This tray is the lower half of a quadcopter's slide-in battery. Lengths run from its front end, heights from the bay's floor. The bay is 27.9 mm wide and 11.9 mm high, stops the tray at its front, and ends at 71.5 mm, where the battery may stand out. The body's tail tapers, so the bay's side walls end at 67.8 mm. A lid meets the tray at 6.8 mm, held by three 1.4 mm screws from below. Inside go a cell 24 x 46 x 8 mm, from 10 to 56 mm, on foam tape 0.5 mm thick; a power socket 9 x 5 mm at the front, with a flange 13 mm wide and 1 mm thick that starts at 1.2 mm; and a charging board 24 x 10 mm, centred at 68 mm, its underside at 4.7 mm. Both sockets are centred on the lid's joint. The bay's floor, 1.2 mm thick, has a catch hole 6.4 mm wide ending at 65.5 mm and a finger slot 10 mm wide from 67.5 mm. The ground is 4.4 mm below. A finger should free it with about 5 N. 200,000 yearly.

Latch, grip and sockets all have to come from one cheap moulding, so I use ABS and mould the latch into the floor. The tray is 27.5 mm wide and 75 mm long with 1.1 mm walls.

The latch is a tongue 10.6 mm wide, 1.35 mm thick and 17.3 mm long. It bends mostly behind the cell, where there is room for it to rise. Pressing its pad in by 1.3 mm strains it by 1.5 × 1.35 × 1.3 / 15.9² = 1%, takes about 5 N, and lifts the catch the 0.8 mm it sits in the hole.

The pad stands below the belly so a finger finds it. A lip at the tail reaches lower still, which shields the pad from the ground and gives the finger something to pull. The tail end stands 3.5 mm out of the body in the middle and 7 mm at its flanks, which have ribs to pinch.

Both sockets' openings and the side vents lie on the joint with the lid, so they need no slides. Two of the three screw posts carry the charging board.

The model, in CadQuery:

```python
"""Battery tray. Its front end is at y = -8 and the bay's floor at z = 4.4; y runs toward the tail, x to the left."""

import math
import cadquery as cq

WALL = 1.2  # body shells
DRAFT, RIB_DRAFT = 1.0, 0.6
SEAM_GAP = 0.05
SMALL_CLEAR = 1.6
SMALL_WELL_D = 5
SMALL_WELL_BORE = 2.9
BELLY_Z = 3.2
FLOOR_Z = BELLY_Z + WALL
BAY_FRONT = -8
PACK_W = 27.5
PACK_LOW = FLOOR_Z + 0.1
PACK_SEAM = 11.2
PACK_WALL = 1.1
PACK_END, GRIP_RIBS, GRIP_RIB = 67, [61.2, 63.2], 0.9
GRIP_W, GRIP_T, GRIP_LOW, GRIP_R = 20, 1.3, 0.8, 2.5
PACK = (-PACK_W / 2, PACK_W / 2, BAY_FRONT, PACK_END)
PACK_ROUNDS = [("<Y", 1.5), (">Y", 3)]
VENT_HOLE_D = 1.7
VENT_HOLE_ROWS = [4.1 * k - 1 for k in range(14)]
LATCH_W = 10.6
LATCH_T = 1.35
LATCH_ROOT = 45.5
LATCH_TIP = 62.8
CATCH_Y = 57.2
CATCH_H = 0.9
PAD_W, PAD_LOW = 8, BELLY_Z - 1.5  # pressed in 1.3 with 4.8 N (1% strain), the pad has freed the catch
CHARGER_Y = PACK_END - 7
CHARGER_Z = 9.1
PACK_SCREW_X, PACK_SCREW_Y = 9.4, -3.4  # one screw is in front, and two behind clamp the charging board
PACK_SCREWS = [(PACK_SCREW_X, PACK_SCREW_Y), (PACK_SCREW_X, CHARGER_Y), (-PACK_SCREW_X, CHARGER_Y)]


def slope(degrees):
    return math.tan(math.radians(degrees))


def prism(x0, x1, y0, y1, z0, z1, inset=0.0, draft=DRAFT, rounds=()):
    """A rectangle at z0, narrowing toward z1, with rounds (corner selector, radius)."""
    sections = []
    for z, i in ((0, inset), (z1 - z0, inset + abs(z1 - z0) * slope(draft))):
        section = cq.Sketch().rect(x1 - x0 - 2 * i, y1 - y0 - 2 * i)
        for corners, radius in rounds:
            section = section.reset().vertices(corners).fillet(radius - i)
        sections.append(section.reset().moved(cq.Location((0, 0, z))))
    return cq.Workplane("XY", origin=((x0 + x1) / 2, (y0 + y1) / 2, z0)).placeSketch(*sections).loft(ruled=True)


def rib(x0, x1, y0, y1, z0, z1, draft=RIB_DRAFT):
    """A rib with its root at z0."""
    return prism(x0, x1, y0, y1, z0, z1, draft=draft)


def block(x0, x1, y0, y1, z0, z1):
    return cq.Workplane("XY", origin=(x0, y0, z0)).box(x1 - x0, y1 - y0, z1 - z0, centered=False)


def turned(profile, x=0.0, y=0.0):
    """A body of revolution about an upright axis, from (radius, z)."""
    plane = cq.Plane(origin=(x, y, 0), xDir=(0.6, 0.8, 0), normal=(0.8, -0.6, 0))
    return cq.Workplane(plane).polyline(profile).close().revolve(360, (0, 0), (0, 1))


def pin(x, y, d, z0, z1, draft=RIB_DRAFT):
    """A boss, d across at z0 and narrowing toward z1."""
    return turned([(0, z0), (d / 2, z0), (d / 2 - abs(z1 - z0) * slope(draft), z1), (0, z1)], x, y)


def both(part):
    """A part and its twin on the right side."""
    return part.union(part.mirror("YZ"))


def screw_well(x, y, low, top, bore, hole):
    """A counterbore from below and the screw's hole through the web above it."""
    return turned(
        [
            (0, low - 1),
            (bore / 2 + (top - low) * slope(RIB_DRAFT), low - 1),
            (bore / 2, top - WALL),
            (hole / 2, top - WALL),
            (hole / 2, top + 0.5),
            (0, top + 0.5),
        ],
        x,
        y,
    )


root = PACK_LOW + PACK_WALL - 0.3

tray = prism(*PACK, PACK_SEAM, PACK_LOW, rounds=PACK_ROUNDS).faces("<Z").edges().fillet(0.8)
for y in GRIP_RIBS:
    grip = prism(
        PACK_W / 2 - 0.5, PACK_W / 2 + GRIP_RIB, y - 0.55, y + 0.55, PACK_SEAM, PACK_LOW + 1,
        draft=RIB_DRAFT, rounds=[(">X", 0.4)],
    )
    tray = tray.union(both(grip))
lip = rib(-GRIP_W / 2, GRIP_W / 2, PACK_END - 0.2 - GRIP_T, PACK_END - 0.2, PACK_LOW + 0.9, GRIP_LOW)
tray = tray.union(lip.faces("<Z").edges("<X or >X").fillet(GRIP_R))

tray = tray.cut(
    prism(*PACK, PACK_SEAM + 1, PACK_LOW + PACK_WALL, inset=PACK_WALL - slope(DRAFT), rounds=PACK_ROUNDS)
)

# Openings on the seam: a row of vents in each side, one for the power socket, and one for a micro USB socket (7.5 x 2.6).
vents = (
    cq.Workplane("YZ", origin=(PACK_W / 2 - PACK_WALL - 0.3, 0, PACK_SEAM))
    .pushPoints([(y, 0) for y in VENT_HOLE_ROWS[1:-1]])
    .circle(VENT_HOLE_D / 2)
    .extrude(2)
)
tray = (
    tray.cut(vents)
    .cut(vents.mirror("YZ"))
    .cut(block(-4.55, 4.55, BAY_FRONT - 1, BAY_FRONT + 2, PACK_SEAM - 2.55, PACK_SEAM + 2.55))
    .cut(block(-3.85, 3.85, PACK_END - 3, PACK_END + 1, PACK_SEAM - 1.35, PACK_SEAM + 1.35))
)

z0, z1 = PACK_LOW - 0.5, PACK_LOW + PACK_WALL + 0.3
latch_slot = block(-LATCH_W / 2 - 0.9, LATCH_W / 2 + 0.9, LATCH_ROOT, LATCH_TIP + 0.8, z0, z1).cut(
    block(-LATCH_W / 2, LATCH_W / 2, LATCH_ROOT - 1, LATCH_TIP, z0 - 1, z1 + 1)
)
tray = tray.cut(latch_slot)
tray = tray.union(
    block(-LATCH_W / 2, LATCH_W / 2, LATCH_ROOT - 2, LATCH_TIP, PACK_LOW, PACK_LOW + LATCH_T)
)  # the latch's tongue

# the latch's catch, with its lead-in
catch = (
    cq.Workplane("YZ")
    .polyline(
        [
            (CATCH_Y - 2.8, PACK_LOW),
            (CATCH_Y - 0.7, PACK_LOW - CATCH_H),
            (CATCH_Y, PACK_LOW - CATCH_H),
            (CATCH_Y, PACK_LOW),
        ]
    )
    .close()
    .extrude(2.9, both=True)
)
tray = tray.union(catch)
tray = tray.union(
    rib(-PAD_W / 2, PAD_W / 2, CATCH_Y + 2.9, LATCH_TIP - 0.2, PACK_LOW, PAD_LOW, 4)
)  # the pad that a finger lifts

# a saddle and a stop for the power socket
tray = tray.union(rib(-4, 4, BAY_FRONT + 3.5, BAY_FRONT + 4.5, root, PACK_SEAM - 2.55))
tray = tray.union(both(rib(4.6, 7, BAY_FRONT + 2.22, BAY_FRONT + 3.35, root, PACK_SEAM + 1.5)))

# tongues inside the wall locate the lid
wall = PACK_W / 2 - PACK_WALL
for y in (-3.5, 53):
    tray = tray.union(both(rib(wall - 1, wall + 0.4, y - 1.5, y + 1.5, root, PACK_SEAM - SEAM_GAP)))
    tray = tray.union(both(rib(wall - 0.94, wall - 0.08, y - 1.42, y + 1.42, PACK_SEAM - 0.2, PACK_SEAM + 1.3)))

for x, y in PACK_SCREWS:
    tray = tray.union(pin(x, y, SMALL_WELL_D, root, CHARGER_Z))
for x, y in PACK_SCREWS:
    tray = tray.cut(screw_well(x, y, PACK_LOW, CHARGER_Z, SMALL_WELL_BORE, SMALL_CLEAR))

result = tray
```
